This is the fixed internal gear of a two-stage planetary joint, 5,000 a year. Take the rear face of the output bearing's outer ring (45.4 x 51) as zero and measure rearwards. The gear must press on that face.

Both stages use module 0.5, 20°, 84 teeth, with 0.04 mm of backlash a mesh. Three 24-tooth planets run from 0.3 to 8.3 and load it with 382 N each; three 27-tooth ones run from 15.15 to 18.15, with 121 N each. The total torque is 31.7 N m. A 43 mm carrier rim turns between 0 and 0.8.

The aluminium housing has a 50.98 mm bore down to 5.9. From 3.3 to 5.9 it widens to 51.8 mm with eight 5 mm round lobes on a 49 mm circle, the first at 22.5°; the corners where lobes and bore meet are rounded to 1.7 mm. A disc spring, 48.5 mm in its bore, pushes forwards at 6.2 with 1.9 kN. The rear end is centred in a 47.02 mm bore between 17.2 and 18.6. It runs in grease.

Both stages have the same tooth form, so one broach can cut all 84 teeth over their whole 17.3 mm. I use 42CrMo4 that comes tempered to about 30 HRC, turn it, mill the collar and broach last. No hardening follows, which would distort the 1.9 mm wall behind the tooth roots.

A 2.8 mm collar takes the spring's push on its rear face. Its eight lobes pass the torque to the housing: 31.7 / 0.0245 / 8 = 162 N each. Collar and front seat are 0.04 mm smaller than the housing, which leaves a film for adhesive. A 0.4 mm fillet eases the corner behind the collar.

The front end is opened to 46.6 mm for 1.1 mm, so that the carrier's rim turns freely. That leaves 7.2 mm of tooth for the wide planets. The body is 47 mm across and enters the rear bore by 1.2 mm.

The model, in CadQuery:

```python
"""Ring gear. Cut from steel that comes tempered to 30 HRC and never quenched, so its teeth stay as round as they were broached.

Their flanks see 400 MPa at the rated torque and 730 at the peak, and bear about 750 for good. Nitriding is left out.

z = 0 is the gear's rear end, and z runs forwards: the bearing's face, from which the brief measures rearwards, is at z = 18.4.
Names that end in _Z count from the joint's rear instead, where the gear begins at 30.5."""

from math import acos, cos, degrees, dist, hypot, pi, radians, sin, tan
import cadquery as cq

LENGTH = 60
PIN_OUT = 3
FACE_Z = LENGTH - PIN_OUT
EDGE = 0.3  # lead-in chamfer
PRESS = 0.02
BOND = 0.04
AIR = 0.3  # between pieces that pass each other
OUTPUT_BEARING = (40, 51, 5, 44.8, 45.4)  # crossed rollers, CRBT405A
OUTPUT_SEAT_D = OUTPUT_BEARING[1] - PRESS
NIP = 0.1  # the bearing's rear face lies this far behind HUB_Z
MODULE, PRESSURE_ANGLE, BACKLASH = 0.5, 20, 0.04
RING_TEETH = 84
FLANGE_T = 8
HUB_Z = FACE_Z - FLANGE_T
BEARING_Z = HUB_Z - NIP
CLAMP_T = 0.8
RING_LOBES, LOBE_D, LOBE_CIRCLE, LOBE_FILLET, LOBE_H, COLLAR_D, COLLAR_R = 8, 5, 49, 1.7, 2.5, 51.8, 0.4
SKIRT_Z = 43
SEAL_BORE = 46.6
COLLAR_Z = SKIRT_Z - AIR
RING_Z = 30.5
RING_D = 47


def polar(r, angle):
    return r * cos(radians(angle)), r * sin(radians(angle))


def chamfered(profile):
    """The profile as (radius, z) points, each chamfer as two."""
    corners, points = [(c[0] / 2, c[1]) for c in profile], []
    for k, here in enumerate(corners):
        if len(profile[k]) == 2:
            points.append(here)
            continue
        for other in (corners[k - 1], corners[(k + 1) % len(corners)]):
            share = profile[k][2] / dist(here, other)
            points.append(tuple(a + (b - a) * share for a, b in zip(here, other)))
    return points


def tooth_points(teeth, thicker, addendum, steps=2):
    """Each tooth's two flanks, counter-clockwise from foot to foot; the first tooth lies on +x."""
    pitch = MODULE * teeth / 2
    base, foot, tip = pitch * cos(radians(PRESSURE_ANGLE)), pitch - 1.05 * MODULE, pitch + addendum * MODULE

    def involute(r):
        roll = acos(base / r)
        return tan(roll) - roll

    radii = [foot + (tip - foot) * k / steps for k in range(steps + 1)]
    flank = [(r, degrees((pi * MODULE / 2 + thicker) / (2 * pitch) + involute(pitch) - involute(r))) for r in radii]
    return [([polar(r, k * 360 / teeth - a) for r, a in flank], [polar(r, k * 360 / teeth + a) for r, a in flank[::-1]]) for k in range(teeth)]


def gear(teeth, thicker, addendum, dedendum=1.25):
    """Outline of an involute spur gear with round roots."""
    flanks = tooth_points(teeth, thicker, addendum)
    tip, root = MODULE * (teeth / 2 + addendum), MODULE * (teeth / 2 - dedendum)
    outline = cq.Workplane("XY").moveTo(*flanks[0][0][0])
    for k, (up, down) in enumerate(flanks):
        outline = (
            outline.threePointArc(up[1], up[2])
            .threePointArc(polar(tip, k * 360 / teeth), down[0])
            .threePointArc(down[1], down[2])
            .threePointArc(polar(root, (k + 0.5) * 360 / teeth), flanks[(k + 1) % teeth][0][0])
        )
    return outline.close()


RING_SEAT_D, RING_L, COLLAR_AT, COLLAR_H = OUTPUT_SEAT_D - BOND, BEARING_Z - RING_Z, COLLAR_Z - RING_Z, SKIRT_Z + LOBE_H - COLLAR_Z
RING_FORM = dict(teeth=RING_TEETH, thicker=BACKLASH / 2, addendum=1.25)
RING_BORE = MODULE * (RING_TEETH - 2)
RING_RELIEF = RING_L - CLAMP_T - AIR  # room for the carrier's clamping rim
RING = [(RING_BORE, 0, EDGE), (RING_D, 0, EDGE), (RING_D, COLLAR_AT), (RING_SEAT_D, COLLAR_AT), (RING_SEAT_D, RING_L, EDGE), (SEAL_BORE, RING_L),
        (SEAL_BORE, RING_RELIEF), (RING_BORE, RING_RELIEF, EDGE)]

wheel = (
    cq.Workplane("XZ")
    .polyline(chamfered(RING))
    .close()
    .revolve(360, (0, 0, 0), (0, 1, 0))
    .edges("%CIRCLE")
    .filter(lambda e: abs(e.Center().z - COLLAR_AT) < 0.01 and abs(e.radius() - RING_D / 2) < 0.01)
    .fillet(COLLAR_R)
)

# The ring gear's collar, which gives its torque to the front housing
collar_r = (COLLAR_D - BOND) / 2
collar = (
    cq.Workplane("XY", origin=(0, 0, COLLAR_AT))
    .circle(collar_r)
    .circle(RING_D / 2)
    .extrude(COLLAR_H)
    .polarArray(LOBE_CIRCLE / 2, 180 / RING_LOBES, 360, RING_LOBES)
    .circle((LOBE_D - BOND) / 2)
    .extrude(COLLAR_H)
    .edges("|Z")
    .filter(lambda e: abs(hypot(e.Center().x, e.Center().y) - collar_r) < 0.001 and abs(e.Center().y) > 0.001)
    .fillet(LOBE_FILLET + BOND / 2)
)

result = wheel.union(collar).cut(gear(**RING_FORM).extrude(RING_L))
```
